After sowing, leftover seed is let out through a port low in the front of the hopper. This part closes that port.

The port is a plain round hole of 50 mm in a flat polyethylene wall 2.5 mm thick, which slopes so that its outer face looks forward and down. There is no thread or frame round it. A full hopper pushes outward on the closure with 7 N at most. It has to stay in through flight vibration, keep out rain, and come out and go back by hand, with gloves and without tools, many times a season. Seed dressing and sunlight reach it. One per aircraft, so 20,000 a year.

With only a plain hole to hold on to, the cap has to grip the wall itself. A soft bung does this in one piece, moulded in TPE.

Its neck is 50 mm across and 2.2 mm long, 0.3 mm less than the wall's thickness. Behind the wall a bead stands out by 1.2 mm all round. It springs back once it is through, and needs to resist only 7 N. From the bead the plug tapers to 48.4 mm, so that it finds the hole.

The inside is hollow, with a wall of about 3 mm at the neck, so the bead can fold inward as it is pushed or pulled through. A solid plug would be too stiff for a hand.

Outside, a 60 mm flange, 3 mm thick, covers the edge of the hole against rain. For that it has to press on the wall. A neck of 2.6 mm, 0.1 mm longer than the wall is thick, would leave the flange loose, and water that runs down the hopper could creep under it. With the neck of 2.2 mm, the bead's slope bears on the hole's inner edge and pulls the flange against the wall with 0.3 mm of squeeze. A bar 40 mm long stands 10 mm proud, for a gloved grip.

CAD program (OpenSCAD, mm):

```openscad
// Emptying cap. A soft bung; its bead springs out behind the funnel's wall.

$fn = 96;

PORT_D = 50;

r = PORT_D / 2;
edge_r = 1;       // rounding of the flange's upper edge
grip = [3, 40];   // at the flange's top face
grip_r = 1;
grip_z0 = 3;
grip_z1 = 13;
draft = 2;
eps = 0.01;

module bung() {
    rotate_extrude()
        polygon(concat(
            [[0, 3]],
            [for (a = [90:-5:0]) [r + 5 - edge_r + edge_r * cos(a), 3 - edge_r + edge_r * sin(a)]],
            // the neck is 0.3 shorter than the wall is thick, so that the bead pulls the flange on it
            [[r + 5, 0], [r, 0], [r, -2.2], [r + 1.2, -3], [r - 0.8, -7], [r - 2.8, -7], [r - 3, 0], [0, 0]]
        ));
}

// A rounded bar, narrowing upward by the draft angle; its foot sinks into the flange.
module grip() {
    z0 = grip_z0 - eps;
    hull()
        for (x = [-1, 1], y = [-1, 1])
            translate([x * (grip.x / 2 - grip_r), y * (grip.y / 2 - grip_r), z0])
                cylinder(
                    h = grip_z1 - z0,
                    r1 = grip_r + eps * tan(draft),
                    r2 = grip_r - (grip_z1 - grip_z0) * tan(draft)
                );
}

union() {
    bung();
    grip();
}
```
